- This part ends a robot's thigh. It carries the knee pin and the pin of a rocker that drives the knee.
- Datum: the thigh's centre line on its end face; measure across, forward and down.
- End face: M4 screws come through at 11 across, 24 forward, and 18 across, 12 forward. 3 mm dowels stand at 11 across, 15.5 forward. All are on both sides.
- Knee pin: 9.98 diameter, 18 forward, 58 down. The shank on it measures 32 over its bush flanges, with ears of 14 radius, and bends back from 4.5° to 124.5°, measured from the thigh's centre line.
- Rocker pin: 7.98 diameter, pressed in, 25 forward, 33 down. The rocker's eye is 13.6 wide.
- Links swing behind 5 forward. The rocker also has an outer plate, which swings further forward, past the outboard arm, from 24 across outward.
- A side plate is held by two M3 screws at 14 forward, 15 down, and 13.5 forward, 35 down. It may be on either side.
- Load: up to 3.8 kN on the knee pin.
- 40 a year.

Two pins, each held at both ends, must stay parallel under 3.8 kN. Separate cheeks would have to be aligned at every assembly. I mill the fork in one piece from 7075 and ream the knee bores and the rocker pin's seats in line, in one set-up.

The inner webs are 8 mm thick and stand 14 mm apart, which leaves the rocker 0.2 mm a side. A 6 mm bridge joins them at the base. The rocker pin's seats are 7.95 mm, for the press fit.

The outer arms stand 32.2 mm apart for the shank's flanges and are 6.9 mm thick. At 1.9 kN an arm, the pin's pressure is 1900 / (10 x 6.9) = 28 MPa. The webs end in one slanted face that passes 0.8 mm outside the shank's ears.

Everything stays ahead of 6 mm forward, clear of the links. The arms end 23 mm across, 1 mm short of the rocker's plate. The dowels enter 3.05 mm holes. Both arms carry the side plate's threads, so one fork serves either leg.

The part in build123d (millimetres):

```python
"""Knee fork. One piece, so that both knee bores and both seats of the rocker's pin are reamed in line, in one set-up.

x is across, y forward, z down; the end face lies at z = 191."""

import math
from build123d import *

X = Vector(1, 0, 0)
Z = Vector(0, 0, 1)
CUT = Mode.SUBTRACT


def sin(angle):
    return math.sin(math.radians(angle))


def cos(angle):
    return math.cos(math.radians(angle))


def both(*points):
    """The points and their mirror images in x."""
    return [(side * x, *rest) for x, *rest in points for side in (1, -1)]


PITCH = {2: 0.4, 2.5: 0.45, 3: 0.5, 4: 0.7, 5: 0.8, 6: 1, 8: 1.25, 12: 1.5}
LEAD_IN = 0.4
PIN_PRESS = 0.03
KNEE = (18, 249)
ROCKER_PIN = (25, 224)
THIGH_H = 76
FORK_BASE = 191
DOWEL_SLIP_D = 3.05  # the fork slips over a pair of 3 mm dowels
RUNNING_FIT = 0.02  # a pin in its lined bush
LINK_D = 8
PIVOT_SEAT_D = LINK_D - RUNNING_FIT - PIN_PRESS
SLOT_HALF = 7
FORK_HALF = 23
END_PLAY = 0.2
FORK_SCREWS, FORK_DOWELS = both((11, 24, FORK_BASE), (18, 12, FORK_BASE)), both((11, 15.5, FORK_BASE))
FORK_REAR, FORK_BRIDGE, WEB_END, WEB_SLOPE = 6, 197, 219, 41  # the webs end in one slanted face, clear of the shank's ears
CHEEK_SCREWS = [(0, 14, 206), (0, 13.5, 226)]
KNEE_D = 10
KNEE_FLANGE = 1
SHANK_HALF = 15
KNEE_FACE = SHANK_HALF + KNEE_FLANGE


def section(*corners):
    """Half of a turned piece's section: corners (diameter, z) or (diameter, z, chamfer)."""
    with BuildSketch(Plane.XZ) as half:
        Polygon(*[(d / 2, z) for d, z, *_ in corners], align=None)
        for d, z, size in (c for c in corners if len(c) > 2):
            chamfer(half.vertices().sort_by_distance((d / 2, z, 0))[0], size)
    return half.sketch


def outline(plane, *corners):
    """A polygon on the plane: corners (u, v) or (u, v, radius)."""
    with BuildSketch(plane) as shape:
        Polygon(*[c[:2] for c in corners], align=None)
        for u, v, radius in (c for c in corners if len(c) > 2):
            fillet(shape.vertices().sort_by_distance((u, v, 0))[0], radius)
    return shape.sketch


def rounded(plane, u0, u1, v0, v1, radius):
    with BuildSketch(plane) as shape:
        with Locations(((u0 + u1) / 2, (v0 + v1) / 2)):
            RectangleRounded(u1 - u0, v1 - v0, radius) if radius else Rectangle(u1 - u0, v1 - v0)
    return shape.sketch


def front_view(y):
    """The plane across y: u is x, v is z; it faces -y."""
    return Plane.XZ.offset(-y)


def seat(point, out):
    return Location(Plane(point, z_dir=out))


def hole(points, out, *corners):
    """Holes that enter at the points against out: their wall, (diameter, depth), from the mouth down."""
    wall = section((0, -corners[0][1]), *[(d, -depth) for d, depth in corners], (0, -corners[-1][1]))
    drill = Solid.revolve(wall.face(), 360, Axis.Z)
    with Locations(*[seat(p, out) for p in points]):
        add(drill, mode=CUT)


def drilled(points, out, d, depth, above=0):
    hole(points, out, (d, -above), (d, depth))


def reamed(points, out, d, depth):
    hole(points, out, (d + 2 * LEAD_IN, 0), (d, LEAD_IN), (d, depth))


def tapped(points, out, size, depth, above=0):
    """Blind: the tap drill goes two pitches further."""
    core = size - PITCH[size]
    hole(points, out, (size, -above), (size, depth), (core, depth), (core, depth + 2 * PITCH[size]))


WEB_FACE = Plane((0, FORK_REAR, WEB_END), x_dir=X, z_dir=(0, -sin(WEB_SLOPE), cos(WEB_SLOPE)))
slotted = True
bored = True

face = KNEE_FACE + END_PLAY / 2
with BuildPart() as fork:
    with BuildSketch(Plane.YZ):  # the webs beside the rocker
        with BuildLine():
            Polyline((31.5, 243), (FORK_REAR + 10, 243), (FORK_REAR, 222), (FORK_REAR, FORK_BASE), (34, FORK_BASE))
            ThreePointArc((34, FORK_BASE), (35.5, 216), (31.5, 243))
        make_face()
    extrude(amount=SHANK_HALF, both=True)
    with BuildSketch(Plane.YZ):  # the arms that carry the knee shaft
        add(outline(Plane.XY, (FORK_REAR, FORK_BASE), (22, FORK_BASE), (20.5, 231, 8), (KNEE[0] + 9.2, KNEE[1] - 2.4), (KNEE[0] - 9.4, KNEE[1] + 1), (FORK_REAR, 222)))
        with Locations(KNEE):
            Circle(9.5)
    extrude(amount=FORK_HALF, both=True)
    if slotted:
        extrude(rounded(WEB_FACE, -face, face, -20, 60, 0), 50, mode=CUT)  # the knee bushes' flanges run against the arms
        extrude(outline(front_view(0), (-SLOT_HALF, FORK_BRIDGE, 5.2), (SLOT_HALF, FORK_BRIDGE, 5.2), (SLOT_HALF, KNEE[1]), (-SLOT_HALF, KNEE[1])), THIGH_H, both=True, mode=CUT)
    if bored:
        reamed([(FORK_HALF, *KNEE)], X, KNEE_D, 2 * FORK_HALF)
        drilled([(SHANK_HALF, *ROCKER_PIN)], X, PIVOT_SEAT_D, 2 * SHANK_HALF)  # reamed
        tapped(FORK_SCREWS, -Z, 4, 8.5)
        reamed(FORK_DOWELS, -Z, DOWEL_SLIP_D, 6)
        for side in (1, -1):
            tapped([(side * FORK_HALF, y, z) for _, y, z in CHEEK_SCREWS], X * side, 3, 4.5)

result = fork.part
```
